When a stair's edge pushes a track belt upward between its two pulleys, something has to carry the belt without catching its teeth. Please design that piece.

It mounts under a chassis frame 336 mm long with 12 mm corner radii. Take as datum the point of the frame's underside that is midway along it and above the belt's centreline, which lies 3.5 mm outward of the frame's own. M4 threads lie at ±100 and ±150 mm on the belt's centreline. The tips of the belt's teeth pass 5 mm below the underside; the teeth are 5 mm high. The toothed band above which you work is 45 mm wide, with rollers' lanes on both sides that must stay free.

The belt runs both ways at 0.33 m/s, wet and gritty. An edge may press with 400 N anywhere, the ends included. The robot works in explosive gas, so plastic on its outside must have a surface resistance under 1 GΩ and be earthed. Yearly need: 60.

The belt slides on this piece, so I choose acetal, which runs against rubber without grease. It must be a carbon-filled grade under 1 GΩ, because the belt would charge plain acetal until it sparks; the four screws earth it to the frame. A thickness of 5 mm fills the gap to the tooth tips exactly. At 40 mm wide it stays inside the 45 mm band.

A square end would catch the teeth of a lifted belt. Both ends therefore turn up by 25° round the frame's own 12 mm corners and run on straight for 12 mm. Their tips lie 6.7 mm above the running face, more than the tooth height, so an arriving tooth meets a ramp.

The straight toe is a cantilever. With 400 N at its tip the stress is 400 × 12/(40 × 5²/6) = 29 MPa, below the yield of carbon-filled acetal, which is about 40 MPa. A toe of 20 mm would lift the tips to 10 mm, but at 400 × 20/(40 × 5²/6) = 48 MPa it would be too weak by 8 MPa.

The whole profile, ends included, is milled from 40 mm plate, because acetal softens only just below its melting point, and springs back if it is bent cooler. Four holes are countersunk, so that the M4 heads lie flush with the running face.

The model, in OpenSCAD:

```openscad
// Belt slide. Under the frame; drawn upside down, with z pointing down from the frame's underside. Its ends turn up round the frame's corners, so that the teeth of a lifted belt meet a ramp.

$fn = 96;
eps = 0.01;

FRAME_LENGTH = 336;
SLIDE_WIDTH = 40;
SLIDE_THICK = 5;
SLIDE_RAMP = 25;
SLIDE_TOE = 12;  // a toe of 20 would yield under 400 N at its tip
FRAME_CORNER = 12;
CLEARANCE = 4.5;  // M4

SLIDE_SCREWS = [for (x = [100, 150], s = [1, -1]) [s * x, 0]];
SLIDE_FLAT = FRAME_LENGTH / 2 - FRAME_CORNER;

centre = [SLIDE_FLAT, -FRAME_CORNER];
lean = 90 - SLIDE_RAMP;
steps = 12;

function polar(r, angle, centre = [0, 0]) = centre + r * [cos(angle), sin(angle)];

function arc(r, from, to, centre) =
    [for (i = [0:steps]) polar(r, from + (to - from) * i / steps, centre)];

function toe(r) = polar(SLIDE_TOE, -SLIDE_RAMP, polar(r, lean, centre));

module half_profile() {
    polygon(concat(
        [[0, 0]],
        arc(FRAME_CORNER, 90, lean, centre),
        [toe(FRAME_CORNER), toe(FRAME_CORNER + SLIDE_THICK)],
        arc(FRAME_CORNER + SLIDE_THICK, lean, 90, centre),
        [[0, SLIDE_THICK]]
    ));
}

module countersunk(m, depth) {
    head = 1.12 * m;
    hole = CLEARANCE / 2;
    rotate_extrude()
        polygon([
            [0, eps], [head, eps], [head, 0],
            [hole, hole - head], [hole, -depth - eps], [0, -depth - eps]
        ]);
}

difference() {
    rotate([90, 0, 0])
        linear_extrude(height = SLIDE_WIDTH, center = true)
            union() {
                half_profile();
                mirror([1, 0]) half_profile();
            }
    for (p = SLIDE_SCREWS)
        translate([p[0], p[1], SLIDE_THICK])
            countersunk(4, SLIDE_THICK);
}
```
